The rear face of a sweeping robot is the front of its refuse drawer, pulled and knocked daily. Positions are from the centre line and above the floor.

- Behind it: the drawer's rear wall, 288 each side, 285 to 430 high.
- Body skins: inner faces 918 apart. Above 443 they lean in, to 405 from the centre at 473.
- Two handles: M8 at 70 and 190 each side, 360 high, screwed through panel and drawer.
- Two latches with 16 barrels: 342 each side, 360 high, pulling about 200 N each.
- An 800 long contact edge: M5 at 130 and 380 each side, 304 high, its holes out of place by up to 0.9; its lead at 345 on the robot's left (+x).
- Three sensors with 12 necks: centre and 390 each side, 391 high.
- Rain. Visible, so it must match white skins.
- 200 a year.

The latches decide this panel. They sit 54 outside the drawer's wall, so each bends the overhanging end by 200 N × 54 = 10.8 N m. A flat 2 mm strip, 171 high, would see about 95 MPa there and flex visibly. I therefore fold the top and the foot forward, which makes a shallow channel across the whole width and gives clean edges to the hand.

Aluminium 5052-H32, 2 mm, laser-cut and bent, does this without a tool of its own and takes white paint. The width is 914, so 2 stays free at each skin. The upper fold is cut slanting at both ends, to follow the skins as they lean in.

The contact edge gets round 7 holes at its two inner screws and 8 × 7 slots at the outer two. The usual 5.5 would give an M5 screw only 0.25 to spare each way, against a scatter of 0.9, and the edge might not go on; 7 leaves 1.0. Large M5 washers go under the heads, which would hardly span such holes. The inner screws also pass through the drawer's wall, so I ask its designer for 7 holes there too, 130 each side and 304 high; these two screws are 12 long. The remaining holes are for handles, latches, lead and sensors.

The part in FreeCAD (millimetres):

```python
"""Bin panel."""

import math
import FreeCAD as App
import Part
from FreeCAD import Vector

WALL = 4  # vacuum-formed ABS, thickness
GAP = 2  # between two panels
NOSE_Y, PLAN = -195, [(700, 18), (345, 80), (760, 88)]
SEAM_Y = 281  # from here the body's sides run straight back
SIDE_POD_Z = 391
POD_HOLE = 16
THIN = 2
END_Y = 1345
DECK_Z = 480
CLEAR = {3: 3.4, 4: 4.5, 5: 5.5, 6: 6.6, 8: 9, 10: 11}
BIN_END = 1390
BIN_LATCH, HANDLE_X, HANDLE_SPAN = (342, 360), 130, 120
REAR_PODS = (390, 0, -390)
EDGE_Z = 304
EDGE_LEAD_X = 345
EDGE_SCREWS = [(x, EDGE_Z) for x in (-380, -130, 130, 380)]
EDGE_HOLE, EDGE_SLOT = 7, 8  # under large washers, they take up the scatter of the bought carrier's holes, 0.9 every way
SIDES = (1, -1)  # left, right
LEFT = Vector(1, 0, 0)
REAR = Vector(0, 1, 0)


def sin(a):
    return math.sin(math.radians(a))


def cos(a):
    return math.cos(math.radians(a))


def tan(a):
    return math.tan(math.radians(a))


def bent(points, radii, shift=0.0):
    """Edges of a path in the XY plane with rounded corners, shifted to its left."""
    p = [Vector(*q) for q in points]
    ways = [(b - a).normalize() for a, b in zip(p, p[1:])]
    lefts = [Vector(-w.y, w.x, 0) for w in ways]
    edges, last = [], p[0] + lefts[0] * shift
    for i, r in enumerate(radii):
        turn = math.atan2(ways[i].cross(ways[i + 1]).z, ways[i].dot(ways[i + 1]))
        run, hand = r * math.tan(abs(turn) / 2), math.copysign(1, turn)
        centre = p[i + 1] - ways[i] * run + lefts[i] * (hand * r)
        arc = [centre + n * (shift - hand * r) for n in (lefts[i], (lefts[i] + lefts[i + 1]).normalize(), lefts[i + 1])]
        edges += [Part.LineSegment(last, arc[0]).toShape(), Part.Arc(*arc).toShape()]
        last = arc[2]
    return edges + [Part.LineSegment(last, p[-1] + lefts[-1] * shift).toShape()]


def strip(points, t):
    """The section of a folded sheet: t thick to the left of the path. Every bend has t inside."""
    p = [Vector(*q) for q in points]
    turns = [(b - a).cross(c - b).z for a, b, c in zip(p, p[1:], p[2:])]
    radii = [2 * t if turn > 0 else t for turn in turns]
    one, other = bent(points, radii), bent(points, radii, t)
    ends = [Part.LineSegment(one[i].Vertexes[i].Point, other[i].Vertexes[i].Point).toShape() for i in (0, -1)]
    return Part.Face(Part.Wire([*one, ends[1], *other[::-1], ends[0]]))


def plan_point(angle):
    """The left half of the lower plan, where its normal has turned by angle from straight ahead."""
    x, y, start = 0, NOSE_Y, 0
    for r, end in PLAN:
        to = min(angle, end)
        x, y, start = x + r * (sin(to) - sin(start)), y + r * (cos(start) - cos(to)), to
    return x, y


HALF_BODY = plan_point(PLAN[-1][1])[0] + (SEAM_Y - plan_point(PLAN[-1][1])[1]) / tan(PLAN[-1][1])


def outline(points):
    return Part.Face(Part.makePolygon([*points, points[0]]))


def both_halves(half):
    return [*half, *[(-u, v) for u, v in half[::-1]]]


def pair(pitch, at=(0, 0)):
    return [(at[0] + s * pitch / 2, at[1]) for s in SIDES]


def bores(d, places):
    """Holes through the upright rear sheet at these places."""
    return [Part.makeCylinder(d / 2, 3 * THIN, Vector(x, BIN_END - THIN, z), REAR) for x, z in places]


def slot(x, z):
    """A level slot through the upright rear sheet."""
    r, u, y = EDGE_HOLE / 2, (EDGE_SLOT - EDGE_HOLE) / 2, BIN_END - THIN
    a, b = Vector(x - u, y, z + r), Vector(x + u, y, z + r)
    c, d = Vector(x + u, y, z - r), Vector(x - u, y, z - r)
    wire = Part.Wire([
        Part.LineSegment(a, b).toShape(),
        Part.Arc(b, Vector(x + u + r, y, z), c).toShape(),
        Part.LineSegment(c, d).toShape(),
        Part.Arc(d, Vector(x - u - r, y, z), a).toShape(),
    ])
    return Part.Face(wire).extrude(REAR * (3 * THIN))


HANDLE_SCREWS = [point for s in SIDES for point in pair(HANDLE_SPAN, (s * HANDLE_X, BIN_LATCH[1]))]

half_width = HALF_BODY - WALL - GAP
section = strip([(BIN_END - 29, DECK_Z), (BIN_END, 446), (BIN_END, 275), (BIN_END - 42, 230)], THIN)
section.Placement = App.Placement(LEFT * -half_width, App.Rotation(Vector(1, 1, 1), 120))
panel = section.extrude(LEFT * (2 * half_width))

rear_view = both_halves([(HALF_BODY, 200), (HALF_BODY, 420), (442, 440), (442, 500)])
panel = panel.common(outline([Vector(x, END_Y - 20, z) for x, z in rear_view]).extrude(REAR * 100))

up = Vector(0, -29, DECK_Z - 446).normalize()
out = Vector(0, DECK_Z - 446, 29).normalize()
start = Vector(0, BIN_END, 446) - out * (2 * THIN)
cutters = []
for s in SIDES:
    corner = [(s * 442, 2), (s * 444, 2), (s * 444, 50), (s * 358, 50)]
    cutters.append(outline([start + LEFT * u + up * v for u, v in corner]).extrude(out * (4 * THIN)))

for d, points in ((CLEAR[8], HANDLE_SCREWS), (16.3, both_halves([BIN_LATCH])), (EDGE_HOLE, EDGE_SCREWS[1:3]), (CLEAR[8], [(EDGE_LEAD_X, EDGE_Z)]),
                  (POD_HOLE, [(x, SIDE_POD_Z) for x in REAR_PODS])):
    cutters += bores(d, points)
cutters += [slot(*EDGE_SCREWS[0]), slot(*EDGE_SCREWS[-1])]

result = panel.cut(cutters).removeSplitter()
Part.show(result)
```
